The flywheel of an exercise cycle keeps the pedals moving through their dead points, and its rim is also the braking surface. Positions are from its middle plane, right positive.

- Inertia: 0.5 kg m² or more, at about 330 turns a minute.
- Hub: 35 mm shaft with a 6 mm parallel key. A hub flange bears on the wheel at -12 mm, and a pulley at +12 mm.
- Brake: a felt pad, 30 mm wide, presses on the outside of the rim with up to 250 N. The rim must run true.
- Two flat covers, 378 mm across and 2 mm thick, lie against the faces at ±12 mm, each with three M4 screws on an 84 mm circle. They must not stand out past the rim.
- Room: 240 mm radius; a guard stands at +20 mm.
- Sweat drips on the rim.
- 4,000 a year.

Inertia grows with the square of the radius, so I go to 452 mm across and put the iron outside. The rim is 34 mm wide and 34 mm deep, and alone gives about 0.45 kg m². With a 22 mm web the wheel reaches about 0.61 kg m² at 18.3 kg. Five windows take out iron near the hub, where it adds little inertia.

Grey iron is dense and cheap to cast in sand. The windows have 3 degrees of draft and 15 mm corners, and the rim's inner sides lean 12 degrees. Rim and bore are turned in one chucking, so the braking surface runs true to the hub. Chamfers of 8 mm take the sharp edges off the rim and leave an 18 mm flat track for the felt. The felt hangs over it by 6 mm on each side: the braking force stays the same, but the middle of the felt wears faster than on a full-width track. The chamfers must come down to 2 mm: that leaves 34 - 2 × 2 = 30 mm of flat, the felt's whole width, and adds about 0.6 kg.

The boss is 24 mm wide, 5 mm inside the rim on each side, so the 2 mm covers lie sunk. Six M4 holes run right through it, three for each cover. The keyway is broached. Chrome protects the rim from sweat.

CAD program (CadQuery, mm):

```python
"""Flywheel."""

from math import hypot, radians, sqrt, tan, cos, sin
import cadquery as cq

PULLEY_TOP = 47.5
FLY_R, FLY_W, FLY_EDGE, RIM_R, WEB_W, BOSS_R, BOSS_W, CAST_DRAFT = 226, 34, 8, 192, 22, 55, 24, 3
SPOKES, SPOKE_W, WINDOW_R, WINDOW_CORNER = 5, 28, 170, 15
HUB_D = 35
HUB_RIGHT = PULLEY_TOP
KEY_W = 6
KEYWAY_TOP = HUB_D / 2 + 2.8
COVER_PCD = 84
BORE_EDGE = 0.5


def turned(points):
    """A body of revolution about z from its (r, z) corners."""
    return cq.Workplane("XZ").polyline(points).close().revolve(360, (0, 0, 0), (0, 1, 0))


def window_outline(z):
    """The window between the first two spokes at height z, wider away from the middle by the draft."""
    grow = abs(z) * tan(radians(CAST_DRAFT))
    pitch = radians(360 / SPOKES)
    side = SPOKE_W / 2 - grow
    corner_y = SPOKE_W / 2 + WINDOW_CORNER

    def corner(centre_r, arc_r):
        """Where a corner's arc meets the spoke and the round side."""
        x = sqrt(centre_r**2 - corner_y**2)
        scale = arc_r / hypot(x, corner_y)
        return (x, side), (x * scale, corner_y * scale)

    def opposite(point):
        """The same point at the next spoke."""
        x, y = point
        return (x * cos(pitch) + y * sin(pitch), x * sin(pitch) - y * cos(pitch))

    inner_side, inner_arc = corner(BOSS_R + WINDOW_CORNER, BOSS_R - grow)
    outer_side, outer_arc = corner(WINDOW_R - WINDOW_CORNER, WINDOW_R + grow)
    return (
        cq.Workplane("XY", origin=(0, 0, z))
        .moveTo(*inner_side)
        .lineTo(*outer_side)
        .tangentArcPoint(outer_arc, relative=False)
        .tangentArcPoint(opposite(outer_arc), relative=False)
        .tangentArcPoint(opposite(outer_side), relative=False)
        .lineTo(*opposite(inner_side))
        .tangentArcPoint(opposite(inner_arc), relative=False)
        .tangentArcPoint(inner_arc, relative=False)
        .tangentArcPoint(inner_side, relative=False)
        .close()
        .val()
    )


# turned body with its bore and chamfered edges
half = [
    (HUB_D / 2, BOSS_W / 2 - BORE_EDGE),
    (HUB_D / 2 + BORE_EDGE, BOSS_W / 2),
    (BOSS_R - 3, BOSS_W / 2),
    (BOSS_R - 2, WEB_W / 2),
    (RIM_R - 1, WEB_W / 2),
    (RIM_R + 0.3, FLY_W / 2),
    (FLY_R - FLY_EDGE, FLY_W / 2),
    (FLY_R, FLY_W / 2 - FLY_EDGE),
]
wheel = turned([*half, *((r, -z) for r, z in half[::-1])])
wheel = wheel.edges("%CIRCLE").filter(lambda e: abs(e.radius() - (RIM_R - 1)) < 0.01).fillet(2)

# windows between the spokes
depth = WEB_W / 2 + 0.2
window = cq.Workplane(obj=cq.Solid.makeLoft([window_outline(z) for z in (-depth, 0, depth)], True))
for i in range(SPOKES):
    wheel = wheel.cut(window.rotate((0, 0, 0), (0, 0, 1), i * 360 / SPOKES))

# keyway
wheel = wheel.cut(cq.Workplane("XY").box(KEYWAY_TOP, KEY_W, 4 * HUB_RIGHT, centered=(False, True, True)))

# cover screw holes
wheel = wheel.cut(
    cq.Workplane("XY").polarArray(COVER_PCD / 2, 30, 360, 6).circle(4 / 2).extrude(BOSS_W, both=True)
)

result = wheel
```
